Outer skin of a robot's upper compartment door; 2,000 a year. Datum: robot centre, z over the floor, mm.
- Fixed from behind to a flat metal panel, front face 156.8 ahead of centre, by 3.5 mm tapping screws at x ±110, z 705 and 812.
- Continues the body's surface: on the centreline 172 ahead of centre at z 760 and 175 at z 850, curving back at the sides.
- Side shells begin at x ±160.6. Their edge arches inward from z 868.6 to z 889.6 at x ±72.
- Below, a light band ends at z 669. On it sits an oval badge, 90 × 46, centred at z 656.
- Above, a camera window, 104 wide at its foot, starts at z 872 and widens upward. Its foot is arched, and lies at z 876 in the middle.
- The door first moves straight out, then aside. Hands push on it.

The face is curved in both directions and its outline is notched top and bottom, so it is moulded. PC-ABS takes pushes and knocks better than plain ABS.

I keep a gap of 1.6 mm to every neighbour, enough for the links' play. The outline follows from that: 318 mm wide, from z 670.6 to z 888, arched at the top, cut out round the camera window and hollowed over the badge. Since the door first moves straight out, the edges can run straight back and need no overlap.

The wall is 3 mm. Four bosses reach back to the metal panel and take the screws from inside, so none shows. Between them the skin would give under a hand, so two ribs run across it, 278 mm long. They are about 1.3 mm thick at the tip, under half the wall, to limit sink marks outside, and end 5 mm short of the panel.

The model, in build123d:

```python
"""Upper door."""

import math
from bisect import bisect
from functools import cache
from build123d import *

WALL = 3
DOOR_GAP = 1.6
DRAFT, PIN_DRAFT = 0.75, 0.55
BOSS_D, PILOT_D = 7.5, 2.8  # for 3.5 mm tapping screws
BODY_ROWS = [
    (340, 239, 239, 239, 1.00, 0),
    (365, 235, 235, 235, 1.00, 0),
    (386, 231, 230, 231, 0.96, 0),
    (440, 220, 205, 213, 0.68, 0),
    (500, 206, 185, 200, 0.42, 0),
    (570, 191, 174, 192, 0.21, 0),
    (656, 182, 171, 189, 0.12, 0),
    (760, 186, 172, 188, 0.11, 0.02),
    (850, 192, 175, 187, 0.10, 0.04),
    (970, 201, 180, 186, 0.10, 0.07),
]
SQUARENESS = 14
SKIN_STEP, SKIN_LEVELS = 6, 18  # degrees between the points of a section; steps of the loft
DOOR_HALF, DOOR_Z, DOOR_CORNER_R = 159, 385, 13
DOOR_EAVES_Z, DOOR_PEAK_X, DOOR_PEAK_Z = 867, 72, 888
DOOR_RIB_T = 1.6
NOTCH_TOP_HALF, NOTCH_FOOT_HALF, NOTCH_Z, NOTCH_ARCH = 64, 52, 872, 4
NOTCH_FACE_Y = -177
BELT_Z = 656
BELT_H = 26
BUCKLE = (45, 12, 23)  # half length, half height at the ends and in the middle
CAP_Z = 916
CAP_TILT = 6.5
FLOOR_Z = 377
FLOOR_T = 3
FLOOR_TOP = FLOOR_Z + FLOOR_T
MOUTH_Y = -150
TRAY_Z, TRAY_TOP = (639, 872), (677, 897)  # underside and rim of the sheet-metal pans over the lower and the upper compartment
BAY_Z = (FLOOR_TOP, TRAY_TOP[0])  # foot of each compartment
LINK_ROOM = 28  # between a compartment and the pan over it
BAY_H = tuple(tray - LINK_ROOM - z for tray, z in zip(TRAY_Z, BAY_Z))
SEAL_GAP = 2.8
PANEL_T = 4
PANEL_Y = MOUTH_Y - SEAL_GAP - PANEL_T  # front face of a door's inner panel
DOOR_BOSSES = ([(x, z) for x in (-110, 110) for z in (480, 580)], [(x, z) for x in (-110, 110) for z in (705, 812)])
UP = (0, 0, 1)
RIGHT = (1, 0, 0)
FRONT = (0, -1, 0)
REAR = (0, 1, 0)
BASED = (Align.CENTER, Align.CENTER, Align.MIN)


def at(point, way=UP):
    """A place at the point, with its z along the way."""
    return Plane(point, x_dir=REAR if abs(way[0]) > 0.9 else RIGHT, z_dir=way).location


def across(y):
    """The upright plane at y: x to the right, z up, facing the front."""
    return Plane.XZ.offset(-y)


def slope(degrees):
    return math.tan(math.radians(degrees))


def bosses(places, d, length):
    """Drafted bosses, each from its tip back to the wall."""
    with Locations(*places):
        Cone(d / 2, d / 2 + length * slope(DRAFT), length, align=BASED)


def pilots(places, d, depth):
    """Cored holes, which narrow toward their floor."""
    with Locations(*places):
        Cone(d / 2 + 0.05, d / 2 + 0.05 - depth * slope(PIN_DRAFT), depth, align=BASED, mode=Mode.SUBTRACT)


@cache
def row_at(z):
    """The row at any height, on curves through BODY_ROWS that never overshoot them."""
    rates = [[(v - u) / (b[0] - a[0]) for u, v in zip(a, b)] for a, b in zip(BODY_ROWS, BODY_ROWS[1:])]
    slopes = [rates[0], *([2 * p * q / (p + q) if p * q > 0 else 0 for p, q in zip(a, b)] for a, b in zip(rates, rates[1:])), rates[-1]]
    k = min(max(bisect([row[0] for row in BODY_ROWS], z) - 1, 0), len(BODY_ROWS) - 2)
    h = BODY_ROWS[k + 1][0] - BODY_ROWS[k][0]
    t = (z - BODY_ROWS[k][0]) / h
    return [(1 + 2 * t) * (1 - t) ** 2 * a + t * (1 - t) ** 2 * h * p + t * t * (3 - 2 * t) * b + t * t * (t - 1) * h * q
            for a, b, p, q in zip(BODY_ROWS[k], BODY_ROWS[k + 1], slopes[k], slopes[k + 1])][1:]


def skin_point(turn, z, inset=0):
    """A point of the skin, or so far under it. turn: 0 front, 90 right flank, 180 rear; points crowd at the corners."""
    if inset:
        point = skin_point(turn, z)
        normal = (skin_point(turn + 0.1, z) - skin_point(turn - 0.1, z)).cross(skin_point(turn, z + 1) - skin_point(turn, z - 1)).normalized()
        return point - Vector(normal.X, normal.Y) * (inset / (1 - normal.Z ** 2))
    half, front, rear, roundness, splay = row_at(z)
    a = math.radians(turn) + math.sin(math.radians(4 * turn)) / 8
    r = roundness + (1 - roundness) * (abs(math.sin(a)) ** SQUARENESS + abs(math.cos(a)) ** SQUARENESS) ** (-1 / SQUARENESS)
    u, v = r * math.sin(a), r * math.cos(a)
    return Vector(u * half * (1 - splay * v), -v * (front + rear + (front - rear) * v) / 2, z)


def turn_where(measure, value, z, inset, low, high):
    """The turn between low and high at which a rising measure of the skin reaches the value."""
    for _ in range(24):
        middle = (low + high) / 2
        low, high = (middle, high) if measure(skin_point(middle, z, inset)) < value else (low, middle)
    return low


def front_y(x, z, inset=0):
    return skin_point(turn_where(lambda p: p.X, abs(x), z, inset, 0, 70), z, inset).Y


def skin_line(first, last, z, inset):
    points = [skin_point(turn, z, inset) for turn in range(first, last + 1, SKIN_STEP)]
    return Edge.make_spline(points, parameters=list(range(len(points))))


@cache
def skin(first, last, inset=0):
    """The solid behind the skin between two turns, lofted through level sections."""
    low, high = BODY_ROWS[0][0], BODY_ROWS[-1][0]
    lines = [skin_line(first, last, low + k * (high - low) / SKIN_LEVELS, inset) for k in range(SKIN_LEVELS + 1)]
    return Solid.make_loft([Wire([line, Edge.make_line(line @ 1, line @ 0)]) for line in lines])


def rim_z(y):
    """Height of the cap's seat."""
    return CAP_Z + y * slope(CAP_TILT)


def door_top_z(x):
    """The arch of the upper door, between its peak and its eaves."""
    return DOOR_PEAK_Z - (DOOR_PEAK_Z - DOOR_EAVES_Z) * ((x - DOOR_PEAK_X) / (DOOR_HALF - DOOR_PEAK_X)) ** 1.4


def notch_x(z):
    """The slanted side of the camera notch."""
    return NOTCH_FOOT_HALF + (NOTCH_TOP_HALF - NOTCH_FOOT_HALF) * (z - NOTCH_Z) / (rim_z(NOTCH_FACE_Y) - NOTCH_Z)


def lozenge(half, end, middle, grow=0):
    """The oval badge's outline: two arcs between short upright ends."""
    half, end, middle = half + grow, end + grow, middle + grow
    with BuildSketch() as outline:
        with BuildLine():
            for s in (-1, 1):
                ThreePointArc((-half, s * end), (0, s * middle), (half, s * end))
                Line((s * half, -end), (s * half, end))
        make_face()
        fillet(outline.vertices(), 4 + grow)
    return outline.sketch


def door_outline(bay):
    with BuildSketch() as outline:
        if bay == 0:
            top = BELT_Z - BELT_H / 2 - DOOR_GAP
            with Locations((0, (DOOR_Z + top) / 2)):
                Rectangle(2 * DOOR_HALF, top - DOOR_Z)
            fillet(outline.vertices().group_by(Axis.Y)[0], DOOR_CORNER_R)
        else:
            foot, arch_x, low = BELT_Z + BELT_H / 2 + DOOR_GAP, (DOOR_PEAK_X + DOOR_HALF) / 2, NOTCH_Z - DOOR_GAP
            with BuildLine():
                Polyline((-DOOR_HALF, DOOR_EAVES_Z), (-DOOR_HALF, foot), (DOOR_HALF, foot), (DOOR_HALF, DOOR_EAVES_Z))
                for s in (-1, 1):
                    ThreePointArc((s * DOOR_HALF, DOOR_EAVES_Z), (s * arch_x, door_top_z(arch_x)), (s * DOOR_PEAK_X, DOOR_PEAK_Z))
                    Polyline((s * DOOR_PEAK_X, DOOR_PEAK_Z), (s * (notch_x(DOOR_PEAK_Z) + DOOR_GAP), DOOR_PEAK_Z), (s * (notch_x(low) + DOOR_GAP), low))
                ThreePointArc((-notch_x(low) - DOOR_GAP, low), (0, low + NOTCH_ARCH), (notch_x(low) + DOOR_GAP, low))
            make_face()
            fillet([outline.vertices().sort_by_distance((s * DOOR_HALF, DOOR_EAVES_Z))[0] for s in (-1, 1)], 5)
        with Locations((0, BELT_Z)):
            add(lozenge(*BUCKLE, DOOR_GAP), mode=Mode.SUBTRACT)
    return across(MOUTH_Y + 10) * outline.sketch


def door_outside():
    return skin(-78, 78)


@cache
def door_stock(bay):
    """All that lies before a door's inner face, with its bosses and ribs; the outer face is still uncut."""
    with BuildPart() as stock:
        extrude(door_outline(bay), amount=110, dir=FRONT)
        add(skin(-78, 78, WALL), mode=Mode.SUBTRACT)
        for x, z in DOOR_BOSSES[bay]:
            tip = [at((x, PANEL_Y, z), FRONT)]
            bosses(tip, BOSS_D, 40)
            pilots(tip, PILOT_D, PANEL_Y - front_y(x, z, 2.1))
        for z in sorted({z for _, z in DOOR_BOSSES[bay]}):  # ribs across the door
            z += 16 if z < BAY_Z[bay] + BAY_H[bay] / 2 else -16
            with BuildSketch(across(PANEL_Y - 5)):
                with Locations((0, z)):
                    Rectangle(2 * DOOR_HALF - 40, DOOR_RIB_T - 0.3)
            extrude(amount=35, taper=-0.5)
    return stock.part


bay = 1

with BuildPart() as panel:
    add(door_stock(bay))
    add(door_outside(), mode=Mode.INTERSECT)

result = panel.part
```
